In a two-cell battery holder, one end needs a conductor from the plus contact of one cell to the minus contact of the other. It lies flat against the inside of the end wall.

- Two tubular rivets, 3 mm outside diameter, 15.3 mm apart, clamp it.
- Before riveting, it stands on a ledge 3.5 mm below the rivets' axes.
- It may take no more than 0.4 mm of the cells' length.
- Current: up to 1.9 A, with a loss of a few millivolts at most.
- It must stay clean in room air.
- Yearly need: 4,000.

Brass conducts well enough and lies flat under a rivet. At 0.3 mm thick it fits the 0.4 mm allowance. The ledge sets the half width, so the strip is 7 mm wide.

Its resistance over 15.3 mm is about 0.5 milliohm, a loss of 1 mV at 1.9 A. Beside a rivet hole, (7 - 3.2) x 0.3 = 1.1 mm² of metal remains, which is ample.

The 3.2 mm holes leave 0.2 mm for the rivets. Round ends, concentric with the holes, give an even border and no sharp corners, and the strip fits either way round.

A plain flat outline can be laser-cut without buying a die. Tumbling removes the burr, and nickel plating keeps the contact faces clean.

The model, in build123d:

```python
"""Link strip."""

from build123d import *

CELLS_APART = 15.3
STRIP_T = 0.3
STRIP_W = 7
EYELET_HOLE = 3.2

with BuildPart() as strip:
    with BuildSketch():
        SlotCenterToCenter(CELLS_APART, STRIP_W)
        with GridLocations(CELLS_APART, 0, 2, 1):
            Circle(EYELET_HOLE / 2, mode=Mode.SUBTRACT)
    extrude(amount=STRIP_T)

result = strip.part
```
